- Two of these, side by side, join a sliding rod to the crank of a robot finger. The rod pulls and the finger bends.
- Pins: 2 mm, hardened, 5.8 mm long, 6.46 mm apart. They turn in the rod and the crank, and must not turn in the plates.
- Rod head and crank: both 3.3 mm wide, between the two plates.
- Room: the pair works in a slot 6 mm wide. Round each pin there is 2.05 mm of radius.
- Load: 1,210 N of pull on the pair when the finger carries its hook load; 740 N in a full fingertip grip.
- Swings about 22° on the rod's pin. Dry rooms, open to view.
- 2,400 a year.

The slot decides the thickness. Rod and crank take 3.3 mm, play of 0.05 mm on each side makes 3.4, and two plates of 1.2 mm bring the pair to 5.8 mm in a 6 mm slot.

Each eye has a radius of 1.8 mm. Beside the pin hole that leaves (3.6 - 1.98) × 1.2 = 1.94 mm². Half the hook load is 605 N, so the stress is 311 MPa. Annealed 304 stainless would yield at about 210 MPa; 42CrMo4 in its tempered state has a clear margin.

The outline is just two rounds and their tangents, with no neck narrower than the eyes, and is laser-cut from sheet. A laser can't hold a press fit, so both holes are reamed to 1.98 mm. The pins then sit with 0.02 mm of interference, as in a chain, and need no heads or clips, which the slot has no room for. Tumbling takes off the burrs, and blackening gives some protection from rust.

The model, in build123d:

```python
"""Link plate."""

import math
from collections import namedtuple
from functools import cache
from build123d import *

PRESS = 0.02
KNUCKLE_Y = -1.7
CRANK_R = 6.3
CRANK_ANGLE = 127
ROD_PIN_Y = -7.2
ROD_PIN_Z = -1.2
LINK_T = 1.2
LINK_EYE = 1.8
TIP_PIN = 2
TIP_HOLE = TIP_PIN - PRESS


def polar(r, angle, centre=(0, 0)):
    return centre[0] + r * math.cos(math.radians(angle)), centre[1] + r * math.sin(math.radians(angle))


def direction(a, b):
    return math.degrees(math.atan2(b[1] - a[1], b[0] - a[0]))


def outline(corners):
    """A face through corners (u, v) or (u, v, radius)."""
    points, turns = [Vector(c[0], c[1]) for c in corners], []
    for k, (p, c) in enumerate(zip(points, corners)):
        r = c[2] if len(c) > 2 else 0
        a, b = (points[k - 1] - p).normalized(), (points[(k + 1) % len(points)] - p).normalized()
        half = math.radians(a.get_angle(b)) / 2
        turns.append((p + a * r / math.tan(half), p + (a + b).normalized() * (r / math.sin(half) - r), p + b * r / math.tan(half)) if r else (p,))
    edges = [Edge.make_three_point_arc(*t) for t in turns if len(t) > 1]
    edges += [Edge.make_line(t[-1], u[0]) for t, u in zip(turns, turns[1:] + turns[:1]) if (t[-1] - u[0]).length > 1e-6]
    return Face(Wire.combine(edges)[0])


def tapered(a, ra, b, rb):
    """Two discs and all between their tangents."""
    way, lean = direction(a, b), math.degrees(math.acos((ra - rb) / math.dist(a, b)))
    round_a, round_b = [polar(ra, way + t, a) for t in (lean, 180, -lean)], [polar(rb, way + t, b) for t in (-lean, 0, lean)]
    return Face(Wire([Edge.make_three_point_arc(*round_a), Edge.make_line(round_a[-1], round_b[0]), Edge.make_three_point_arc(*round_b), Edge.make_line(round_b[-1], round_a[0])]))


def along(axis, sketch, start, end, mode=Mode.ADD):
    """Extrudes a sketch along X (drawn in y, z), Y (drawn in x, z) or Z (drawn in x, y)."""
    low = min(start, end)
    plane, way = {"X": (Plane.YZ.offset(low), (1, 0, 0)), "Y": (Plane.XZ.offset(-low), (0, 1, 0)), "Z": (Plane.XY.offset(low), (0, 0, 1))}[axis]
    sketches = sketch if isinstance(sketch, list) else [sketch]
    return extrude([plane.location * s for s in sketches], amount=abs(end - start), dir=way, mode=mode)


def spun(corners):
    """A half section (radius, z), to revolve about z."""
    return Plane.XZ.location * outline(corners)


Bore = namedtuple("Bore", "at way d depth kind mouth", defaults=("drill", 0))  # kind: drill, ream, tap, flat (bottomed) or bore; mouth: across its countersink
Z = Vector(0, 0, 1)
THREAD_PITCH = {1.6: 0.35, 2: 0.4, 3: 0.5}


def thread_depth(bore):
    return bore.depth - 2 * THREAD_PITCH[bore.d]


def drill(bores):
    """Cuts holes; all but the flat-bottomed end in a drill's point, and a thread stands at its major diameter."""
    for b in bores:
        r = b.d / 2
        core = r - THREAD_PITCH[b.d] / 2 if b.kind == "tap" else r
        mouth = [(0, -1), (b.mouth / 2, -1), (b.mouth / 2, 0), (r, b.mouth / 2 - r)] if b.mouth else [(0, 0), (r, 0)]
        thread = [(r, thread_depth(b)), (core, thread_depth(b))] if b.kind == "tap" else []
        section = spun([*mouth, *thread, (core, b.depth), (0, b.depth + (0 if b.kind in ("flat", "bore") else 0.6 * core))])
        place = Plane(b.at, z_dir=b.way)
        revolve(place.location * section, Axis(place.origin, place.z_dir), mode=Mode.SUBTRACT)


KNUCKLE, ROD_PIN = (KNUCKLE_Y, 0), (ROD_PIN_Y, ROD_PIN_Z)
CRANK = polar(CRANK_R, CRANK_ANGLE, KNUCKLE)
LINK_L = math.dist(CRANK, ROD_PIN)


def link_bores():
    return [Bore((x, 0, LINK_T), -Z, TIP_HOLE, LINK_T + 0.5, "ream") for x in (0, LINK_L)]


def link_outline():
    return tapered((0, 0), LINK_EYE, (LINK_L, 0), LINK_EYE)


@cache
def make_link_plate():
    with BuildPart() as plate:
        along("Z", link_outline(), 0, LINK_T)
        drill(link_bores())
    return plate.part


result = make_link_plate()
```
